- The body of a small rover's wheel, between a metal hub and a rubber tyre. Distances run outward from the hub's face.
- Hub: a flat flange 66 mm across, with a centring spigot of 19.9 mm, 3 mm long. Six M4 threads lie on a 54 mm circle, the first at 15 degrees.
- Screws: M4 x 35, of which 7 mm should enter the hub.
- Tyre: 64.1 mm bore, 26 mm wide, 78 mm outside, from 0 to 26 mm. It slides on from the hub's side and must not work its way off outward.
- Load: 78 N at the tread, and 3 N m of peak torque.
- Indoor floors with loose granules.
- Needed: 20 a year. Tyres wear, so a cheap replacement helps.

At 20 a year, and with a tyre that wears out, I print the rim in PETG and glue the tyre on. Rim and tyre are then replaced together.

The screws set the depth: 35 mm less 7 in the hub leaves 28. The tyre takes 26 of that on a 64 mm seat. The last 2 mm form a 67 mm lip, which stops the tyre from creeping outward.

The rim is printed standing on its outer face. The lip is then the first thing laid down, and nothing above it overhangs.

A 20.2 mm bore drops over the hub's spigot with 0.3 mm to spare. Six 4.5 mm holes run the full depth and leave 2.75 mm of wall under the tyre. At 3 N m each screw carries 3 / 0.027 / 6 = 19 N. The glue sees 94 N over about 5,200 mm², which is very little.

The model, in FreeCAD:

```python
"""Wheel rim."""

from math import cos, radians, sin
import FreeCAD as App
import Part
from FreeCAD import Vector

CLEAR = {2.5: 2.9, 3: 3.4, 4: 4.5, 5: 5.5, 6: 6.6}  # clearance holes, ISO 273 medium
LEAD_IN = 0.5
TYRE_W = 26
RIM_D, RIM_LIP_D, RIM_LIP_T, RIM_BORE, WHEEL_PCD, WHEEL_SCREWS = 64, 67, 2, 20.2, 54, 6


def half_section(*points):
    """(diameter, z) points, to revolve about Z."""
    corners = [Vector(d / 2, 0, z) for d, z in points]
    return Part.Face(Part.makePolygon(corners + corners[:1]))


def polar(pcd, count, start=0):
    return [(pcd / 2 * cos(a := radians(start + 360 * k / count)), pcd / 2 * sin(a)) for k in range(count)]


face = TYRE_W + RIM_LIP_T
rim = half_section((RIM_BORE + 1, 0), (RIM_D - 1, 0), (RIM_D, LEAD_IN), (RIM_D, TYRE_W), (RIM_LIP_D, TYRE_W), (RIM_LIP_D, face - LEAD_IN), (RIM_LIP_D - 1, face),
                   (RIM_BORE, face), (RIM_BORE, LEAD_IN)).revolve(Vector(0, 0, 0), Vector(0, 0, 1), 360)
holes = [Part.makeCylinder(CLEAR[4] / 2, face + 2, Vector(x, y, -1)) for x, y in polar(WHEEL_PCD, WHEEL_SCREWS, 15)]
rim = rim.cut(holes)

result = rim
Part.show(result)
```
